Requirements for the piston of a double-acting gripper cylinder, 800 a year. Heights are from the gripper's base, piston down; it rises 12.5.
- Bore: oval, 52 x 38 with round ends, roof at 28.5. From 25.7 up its wall stands back 0.3 and the upper air comes in, so the piston's seal must stay below that.
- A boss 21 across hangs from the roof to 22.5; a bronze flange, 20 across, ends at 21 and is the upper stop.
- Below, the cover's top is at 8.6. It has a recess 28 across with its floor at 4.5, the lower stop, and a well 18 across down to 1.2.
- Steel stem: 11.97 round, flats 9.97 apart, end at 5.5, held by a countersunk M6 screw from below. A 6 x 1 O-ring in the stem's end presses on the piston and keeps air from passing along the screw. The stem alone guides the piston.
- Air to 8 bar on either side, 1,333 N at most.
- Magnetic switches stand upright in front, 3 either side of the middle and 22.7 from the axis. Their magnets, 4 across and 2 thick, are glued into the piston.

Height is scarce, so the piston wraps round its neighbours. A dish 22 across passes over the boss and meets the bronze flange after 12.5 of travel. Below, a 27 mm hub lands in the cover's recess and a 17 mm tip dips into the well.

The oval rim is 6.9 thick and 0.25 clear of the wall, because the stem does the guiding. One 42 x 2.5 O-ring in a 2.2 deep gland, squeezed 12 per cent, closes the gap.

The stem sits 3 deep between two flats that keep the oval square to the bore. Small bores relieve the seat's corners. The screw clamps a 4 mm web.

7075-T6 keeps the moving mass low. It is milled from plate in two set-ups, tumbled and anodised. Two magnet pockets on each long side put a pair behind the switches whichever way round the piston is fitted.

CAD program (CadQuery, mm):

```python
"""Piston. The rim's underside lies at z = 0."""

import math

import cadquery as cq

LEAD = 0.3  # lead-in of bores and seats
RECESS_H = 5.5
SPIGOT_H = 3.1
SPIGOT_TOP = RECESS_H + SPIGOT_H
STOP_Z = 4.5
BORE_L = 52
BORE_W = 38
PISTON_H, PISTON_GAP, PISTON_LIFT = 6.9, 0.25, 0.2  # the rim, and its gaps to wall and cover
PISTON_Z = SPIGOT_TOP + PISTON_LIFT
PISTON_GLAND = 2.2
PISTON_GROOVE_W = 3.1
PISTON_LAND = 1
HUB_D, TIP_D, DISH_D, DISH_DEEP = 27, 17, 22, 7.2  # the dish passes over the boss and stops on the bronze flange
DISH_Z = PISTON_Z + PISTON_H - DISH_DEEP
STEM_D = 12
STEM_FLATS = 10
STEM_SEAT_DEEP = 3
CORNER_RELIEF_D, CORNER_RELIEF_X, CORNER_RELIEF_Y = 2, 6, 8.2  # in the corners of that seat
STEM_END_Z = DISH_Z - STEM_SEAT_DEEP
PISTON_WEB, PISTON_HOLE_D, PISTON_CSK_D = 4, 6.2, 13.5
TIP_Z = STEM_END_Z - PISTON_WEB
MAGNET_Y = 31
MAGNET_H = 2
MAGNET_POCKET_D = 4.1
SLOT_PITCH = 6


def bore_outline(wp, grow=0):
    return wp.slot2D(BORE_L + 2 * grow, BORE_W + 2 * grow)


def stem_seat_outline(wp, grow=0):
    r, y = STEM_D / 2 + grow, STEM_FLATS / 2 + grow
    x = math.sqrt(r**2 - y**2)
    return (
        wp.moveTo(-x, -y)
        .lineTo(x, -y)
        .threePointArc((r, 0), (x, y))
        .lineTo(-x, y)
        .threePointArc((-r, 0), (-x, -y))
        .close()
    )


def seal_groove(z, gland, width):
    """The O-ring's groove round the rim, from z upward."""
    ring = bore_outline(cq.Workplane("XY", origin=(0, 0, z)))
    return bore_outline(ring, -gland).extrude(width)


dish = DISH_Z - PISTON_Z

# Oval rim with its seal groove, on a stepped hub
piston = bore_outline(cq.Workplane("XY"), -PISTON_GAP).extrude(PISTON_H)
piston = piston.faces("|Z").edges().chamfer(LEAD)
piston = piston.cut(seal_groove(PISTON_LAND, PISTON_GLAND, PISTON_GROOVE_W))
for d, z in ((HUB_D, STOP_Z), (TIP_D, TIP_Z)):
    step = cq.Workplane("XY").circle(d / 2).extrude(z - PISTON_Z).edges("<Z").chamfer(LEAD)
    piston = piston.union(step)

# Dish for the boss, the stem's seat, and the screw's countersink
top = cq.Workplane("XY", origin=(0, 0, PISTON_H))
piston = piston.cut(top.circle(DISH_D / 2).extrude(-DISH_DEEP))
piston = piston.faces(">Z").edges(cq.selectors.RadiusNthSelector(0)).chamfer(LEAD)
seat = cq.Workplane("XY", origin=(0, 0, dish))
piston = piston.cut(stem_seat_outline(seat).extrude(-STEM_SEAT_DEEP))
lead_in = stem_seat_outline(cq.Workplane("XY", origin=(0, 0, dish - LEAD))).workplane(offset=LEAD)
piston = piston.cut(stem_seat_outline(lead_in, LEAD).loft(ruled=True))
piston = piston.cut(
    seat.rarray(CORNER_RELIEF_X, CORNER_RELIEF_Y, 2, 2).circle(CORNER_RELIEF_D / 2).extrude(-STEM_SEAT_DEEP)
)
piston = piston.faces("<Z").workplane(origin=(0, 0, 0)).cskHole(PISTON_HOLE_D, PISTON_CSK_D, 90)  # ISO 10642 M6

# One magnet behind each switch, whichever side faces them
piston = piston.cut(top.rarray(SLOT_PITCH, MAGNET_Y, 2, 2).circle(MAGNET_POCKET_D / 2).extrude(-MAGNET_H))
piston = piston.faces(">Z").edges(cq.selectors.RadiusNthSelector(0)).chamfer(LEAD)

result = piston
```
